In a plug-in relay socket, this piece carries current from a screw terminal to one pin of the plug.

Requirements, measured from the pin's axis and from the plane on which the piece lies:
- The pin is 2.36 mm in diameter. It comes from above and its tip stops 0.7 mm over the plane.
- The M3.5 terminal screw stands at x = 6.0, y = 17.7 mm. Under it lies a nut plate 8.1 x 6.4 mm; the pocket round it is 8.3 mm wide and 6.6 mm long.
- The chamber round the pin is 9.2 mm high.
- Current 3 A continuous, air at 50 °C.
- The eight pins together should let go at 15 to 60 N, so about 2 to 7 N each, over many insertions.
- The terminal is tightened and loosened without the piece turning.
- 200,000 a year.

Spring and conductor in one piece, 200,000 times a year, points to phosphor bronze strip in a progressive die, nickel plated. It is 0.4 mm thick.

The pad is 8.1 x 6.4 mm like the nut plate, so the pocket walls stop both from turning. Its hole is 3.7 mm. A link 3 mm wide runs to the pin and narrows to a 1.8 mm neck. Because the link leaves at a slant, its true section there is about 1.55 x 0.4 = 0.62 mm², or 3 / 0.62 = 4.8 A/mm².

Two leaves 2.4 mm wide rise from the neck, lean in by 5° and flare out again to lead the pin in. Their inside bend radius is 0.8 mm, twice the thickness. They end 8.6 mm up, under the chamber's roof.

At these sizes the throat is 2.36 mm, just the pin's diameter. The last die station must close it further, and the withdrawal force has to be set by test.

CAD program (build123d, mm):

```python
"""Long right contact."""

from math import cos, radians, sin
from build123d import *

PIN_CIRCLE = 17.45
PINS = [(PIN_CIRCLE / 2 * sin(radians(22.5 + 45 * k)), -PIN_CIRCLE / 2 * cos(radians(22.5 + 45 * k))) for k in range(8)]
BAY_PITCH = 9.4
BAY_Y = 21
SCREW_HOLE = 3.7
NUT_W = 8.1
NUT_L = 6.4
BAYS = [(column * BAY_PITCH, row * BAY_Y) for column, row in
        [(0.5, -1), (1.5, -1), (1.5, 1), (0.5, 1), (-0.5, 1), (-1.5, 1), (-1.5, -1), (-0.5, -1)]]
STRIP_T = 0.4
STRIP_R = 0.8
LINK_W = 3
LINK_Y = 15.4
NECK_W, NECK_L, LEAF_W, LEAF_L, LEAF_LEAN, LIP_L, LIP_BEND = 1.8, 2, 2.4, 5.9, 5, 0.9, 35


def strip_reach(number):
    """From pin 3, 4, 5 or 6 to its terminal."""
    return tuple(bay - pin for bay, pin in zip(BAYS[number - 1], PINS[number - 1]))


def strip_outline(number):
    """The flat part of a strip, anticlockwise from its neck; its pad covers the nut."""
    x, y = strip_reach(number)
    steps = [(0, NECK_W, NECK_L), (x, LINK_W, y - BAY_Y + LINK_Y), (x, LINK_W, y - NUT_L / 2),
             (x, NUT_W, y - NUT_L / 2), (x, NUT_W, y + NUT_L / 2)]
    return [(u + side * width / 2, v) for side in (1, -1) for u, width, v in steps[::side]]


def make_strip(number):
    """A terminal pad and two sprung leaves that grip the pin"""
    x, y = strip_reach(number)
    bend = STRIP_R + STRIP_T / 2
    with BuildPart() as strip:
        with BuildSketch(Plane.XZ):
            with BuildLine():
                root = JernArc((NECK_W / 2, STRIP_T / 2), (1, 0), bend, 90 + LEAF_LEAN)
                leaf = PolarLine(root @ 1, LEAF_L, direction=root % 1)
                throat = JernArc(leaf @ 1, leaf % 1, bend, -LIP_BEND)
                PolarLine(throat @ 1, LIP_L, direction=throat % 1)
            trace(line_width=STRIP_T)
        extrude(amount=LEAF_W / 2, both=True)
        mirror(about=Plane.YZ)
        with BuildSketch() as flat:
            Polygon((-NECK_W / 2, -LEAF_W / 2), (NECK_W / 2, -LEAF_W / 2), *strip_outline(number), align=None)
            fillet(flat.vertices().filter_by_position(Axis.Y, NECK_L, y), STRIP_T)
            with Locations((x, y)):
                Circle(SCREW_HOLE / 2, mode=Mode.SUBTRACT)
        extrude(amount=STRIP_T)
    return strip.part


result = [make_strip(n) for n in (3, 4, 5, 6) if n == 3][0]
```
